The wearing edge of a 1,000 mm snow blade is a rubber sheet 12 mm thick, which one bar must press against the blade's 3 mm steel face along its whole length; 500 bars a year, scraped by snow, grit and salt. M6 × 20 bolts come through the blade from behind at 13 places, from the middle outward every 88 mm to 440, and at 478 to each side, while spacers in the rubber stop the squeeze at 10.8 mm, which takes about 1 MPa in a rubber of 50 Shore A, since it can bulge only at the bar's edges. The rubber begins 22.5 above the bolt line and the blade's steel ends 23.5 below it, below which the rubber must stay free to bend.

Nuts on the front would wear away in grit and catch snow, so the bar is its own nut: thirteen holes tapped M6 straight into it. That asks for thickness. At 6 mm the bolt has 20 - 3 - 10.8 = 6.2 mm left, which fills the thread and hardly stands out.

The same 6 mm keeps the bar straight between bolts. The rubber pushes with 1 MPa × 45 mm = 45 N/mm, and over 88 mm that bends the bar by about 0.04 mm, little beside the squeeze of 1.2 mm, so the grip is even.

It is 45 wide, 22.5 to each side of the bolts. That covers the rubber up to its top edge and stops 1 mm short of the blade's lower edge. Plain S235 is laser-cut to 1,000 mm with 2 mm corner radii, tapped, and coated with the threads masked.

The part in FreeCAD (millimetres):

```python
"""Clamp strip. x runs down the blade's face from the bend above the rubber, with the bolt line at x = 52.5; y runs along the bar from its middle; z = 0 is the face on the rubber."""

import FreeCAD as App
import Part
from FreeCAD import Vector

BAR = 6
PLOUGH_W = 1000
SCRAPER_START = 30
STRIP_W = 45
STRIP_CORNER = 2
SCRAPER_HOLES = [-478, *(88 * k for k in range(-5, 6)), 478]

width = STRIP_W
thickness = BAR
hole = 6

strip = Part.makeBox(width, PLOUGH_W, thickness, Vector(SCRAPER_START, -PLOUGH_W / 2, 0))
corners = [e for e in strip.Edges if abs(e.CenterOfMass.z - thickness / 2) < 1e-6]
strip = strip.makeFillet(STRIP_CORNER, corners)

scraper_holes = [
    Part.makeCylinder(hole / 2, thickness + 2, Vector(SCRAPER_START + STRIP_W / 2, y, -1))
    for y in SCRAPER_HOLES
]

result = strip.cut(Part.makeCompound(scraper_holes))
Part.show(result)
```
